The stern end of a feed drum is closed by a thin head that farm staff take off for washing. The drum's shell needs something at that end for the head to screw to.

Everything is centred on the drum's axis. The shell is stainless, 430 mm outside and 427.6 mm inside, cut off square. A rim band with a 451 mm bore surrounds the joint. The head is 1 mm thick and 450 mm across, with eight stainless M5 screws evenly spaced on a 220 mm radius; they are 8 mm long. Midway between the screws the head has drain slits. One slit must lie opposite the middle of the shell's filling hatch, to be lowest when the hatch is on top. The hatch spans 197 to 267 degrees about the axis, counted from starboard over the top.

Wet feed slides along the shell's inside and must find no ledge or thread to lodge in. Allow for a 300 N pull on the head, should someone lift the drum by it. The head comes off daily, so the threads must last. Quantity: 200 a year.

A flat ring on the shell's end does the job. Its bore is the shell's, 427.6 mm, so the feed meets no ledge. Its outside is 451 mm, to fit the rim band.

The screws' radius puts each thread 2.5 mm outside the shell. Their tips come out in the open behind the ring, away from the feed.

The 300 N pull is only 38 N a screw, so daily wear of the threads sets the thickness. At 3 mm an M5 screw engages nearly four turns; in 1 mm sheet it would have little more than one. Thickness doesn't keep stainless screws from seizing in a stainless ring, so their threads need food-grade anti-seize paste each time the head goes back on. About 3 mm of metal remains outside each hole.

The ring is laser-cut from stainless 304 and welded to the shell. Welding draws a slim ring out of shape, so the eight holes are drilled and tapped afterwards, from a jig centred in the rim band and set to the hatch: the point opposite the hatch's middle lies midway between two holes, 22.5 degrees from each.

The part in CadQuery (millimetres):

```python
"""Head flange. Ends the shell flush with its bore, and is tapped M5 for the rear head. x points to starboard, y up and z aft."""

import math
import cadquery as cq


def polar(radius, angle):
    return radius * math.cos(math.radians(angle)), radius * math.sin(math.radians(angle))


THICK = 3
SHELL_T = 1.2
DRUM_D = 430
HEAD_D = 451
DRUM_BORE_R = DRUM_D / 2 - SHELL_T
HEAD_SCREW_R, HEAD_SCREW_COUNT = 220, 8
HATCH_FROM = 197
HATCH_TO = 267
HATCH_MIDDLE = (HATCH_FROM + HATCH_TO) / 2
DRAIN_ANGLE = HATCH_MIDDLE - 180  # the head's drain slit opposite the hatch; the screws lie midway between slits
HEAD_SCREWS = [polar(HEAD_SCREW_R, DRAIN_ANGLE + 360 / HEAD_SCREW_COUNT * (k + 0.5)) for k in range(HEAD_SCREW_COUNT)]

result = (
    cq.Workplane("XY")
    .circle(HEAD_D / 2)
    .circle(DRUM_BORE_R)
    .pushPoints(HEAD_SCREWS)
    .circle(2.5)
    .extrude(THICK)
)
```
